A slack 3.7 mm tether drifts past the mouth of one thruster on an underwater vehicle, and this guard must keep it out of the propeller while the thruster draws water for 50 N. From the mouth plane and the shaft, the duct is 97 mm across with three 2.5 mm screws 6 mm behind the mouth, at 90, 180 and 270 degrees; at 0 degrees a mounting plate begins 5.5 mm behind the mouth, 50 mm from the shaft. A 39 mm nose cone stands out 46 mm through the middle, and the motor's 6 mm lead leaves it at 0 degrees, 12 mm ahead of the mouth, and stays connected when the guard is fitted; 40 a year.

What gets caught is a bight of tether, which is at least 7.4 mm wide. Four rings with 5 mm between them would stop it only when it lies across them. Turned along a slot it is just 3.7 mm thick and would slip in, as it would through the 6 mm that a band starting 1.5 mm ahead of the mouth leaves beside the outer ring. So there are five rings at 5.3 mm pitch, with 3.3 mm between them and as much between the inner one and the nose cone. The band starts 6.5 mm ahead of the mouth, which leaves 2.9 mm beside the outer ring. The rings are 2 mm wide and with the spokes cover about two fifths of the inlet; the lost thrust needs a test.

At 40 a year such a lattice is sintered in nylon. Rings and spokes lie 6.5 to 9.5 mm ahead of the mouth, and the rings have rounded edges.

A 9 mm gap at 0 degrees lets the guard slip over the lead, and a spoke on either side closes the cut rings. It is the weak spot, since a tight bight could still enter where the lead doesn't cover it. Once the guard is on, a separate L-shaped nylon strip 8.5 mm wide must therefore fill the gap from the inner ring out to the band and back along it, held to both spokes by two 2.5 mm cable ties through the slots beside them. The strip is asked of the thruster's designer, with an arm 28 mm long and 3 mm thick and a leg 14 mm long and 2.2 mm thick. It has yet to be drawn, and until it is fitted the gap stays open to the tether.

A band 2.2 mm thick fits round the duct with 0.2 mm of play and ends 1 mm short of the mounting plate. Three ears run further back to the duct's own screw holes, so the duct needs no extra ones. The heads sit 2.5 mm further out there, so 10 mm screws replace the duct's 8 mm ones.

The part in CadQuery (millimetres):

```python
"""Intake grille."""

import math
import cadquery as cq

SIDES = (-1, 1)  # the two sides of the gap
DUCT_R = 48.5
DUCT_L = 44
ARM_SCREW_Z = 6
GRILLE_Z, GRILLE_BAR, GRILLE_RINGS, GRILLE_SPOKES, GRILLE_GAP = (-9.5, -6.5), 2, (23.8, 29.1, 34.4, 39.7, 45), range(45, 360, 45), 9  # slots of 3.3 mm, too narrow for the 3.7 mm tether
GRILLE_R, GRILLE_WALL, GRILLE_BAND, GRILLE_EAR = DUCT_R + 0.2, 2.2, (-6.5, 4.5), 12  # its band lies round the duct, and three ears under the duct's screws
CLEAR = {2: 2.2, 2.5: 2.9, 3: 3.4, 4: 4.5, 5: 5.5, 8: 8.5}


def radial(radius, z, angles):
    """Planes round the axis that face outwards."""
    places = []
    for a in angles:
        c, s = math.cos(math.radians(a)), math.sin(math.radians(a))
        places.append(cq.Plane(origin=(radius * c, radius * s, z), xDir=(-s, c, 0), normal=(c, s, 0)))
    return places


QUARTERS = (0, 90, 180, 270)
PLASTIC_HEAD = 4.8
DUCT_SCREW_ANGLES = QUARTERS[1:]  # none lies under the mounting plate, so motor and propeller come out of a duct that stays on its mount
GRILLE_SCREW_PLACES = radial(GRILLE_R + GRILLE_WALL, ARM_SCREW_Z, DUCT_SCREW_ANGLES)

(front, back), (low, high), half, outer = GRILLE_Z, GRILLE_BAND, GRILLE_BAR / 2, GRILLE_R + GRILLE_WALL

bars = (
    cq.Sketch()
    .push([(r, (front + back) / 2) for r in GRILLE_RINGS])
    .rect(GRILLE_BAR, back - front)
    .reset()
    .vertices()
    .fillet(0.9)
    .reset()
)
rings = cq.Workplane("XZ").placeSketch(bars).revolve(360, (0, 0, 0), (0, 1, 0))

band = (
    cq.Workplane("XZ")
    .moveTo(GRILLE_R, high)
    .lineTo(GRILLE_R, low + 0.5)
    .tangentArcPoint((GRILLE_R + 0.5, low), relative=False)
    .lineTo(outer - 1, low)
    .tangentArcPoint((outer, low + 1), relative=False)
    .lineTo(outer, high)
    .close()
    .revolve(360, (0, 0, 0), (0, 1, 0))
)

ear = (
    cq.Workplane("XZ")
    .moveTo(GRILLE_R, high)
    .lineTo(outer, high)
    .lineTo(outer, ARM_SCREW_Z + 5 - 0.8)
    .tangentArcPoint((outer - 0.8, ARM_SCREW_Z + 5), relative=False)
    .lineTo(GRILLE_R + 0.5, ARM_SCREW_Z + 5)
    .lineTo(GRILLE_R, ARM_SCREW_Z + 3.5)
    .close()
    .revolve(GRILLE_EAR, (0, 0, 0), (0, 1, 0))
)

spoke = (
    cq.Workplane("XZ")
    .moveTo(GRILLE_RINGS[0] - 0.5, front + 0.3)
    .lineTo(outer - 0.3 - 5, front + 0.3)
    .tangentArcPoint((outer - 0.3, front + 0.3 + 5), relative=False)
    .lineTo(outer - 0.3, 0)
    .lineTo(GRILLE_R + 0.3, 0)
    .lineTo(GRILLE_R + 0.3, back - 0.3 + 2)
    .tangentArcPoint((GRILLE_R + 0.3 - 2, back - 0.3), relative=False)
    .lineTo(GRILLE_RINGS[0] - 0.5, back - 0.3)
    .close()
    .extrude(half, both=True)
)

grille = band.union(rings)
for angle in DUCT_SCREW_ANGLES:
    grille = grille.union(ear.rotate((0, 0, 0), (0, 0, 1), angle - GRILLE_EAR / 2))
for angle in GRILLE_SPOKES:
    grille = grille.union(spoke.rotate((0, 0, 0), (0, 0, 1), angle))
for s in SIDES:
    grille = grille.union(spoke.translate((0, s * (GRILLE_GAP / 2 + half - 0.3), 0)))
grille = grille.cut(cq.Workplane("XY").box(2 * outer, GRILLE_GAP, DUCT_L, centered=(False, True, True)))
for place in GRILLE_SCREW_PLACES:
    grille = (
        grille.copyWorkplane(cq.Workplane(place))
        .pushPoints([(0, 0)])
        .cskHole(CLEAR[2.5], PLASTIC_HEAD, 90, depth=4)
    )

result = grille
```
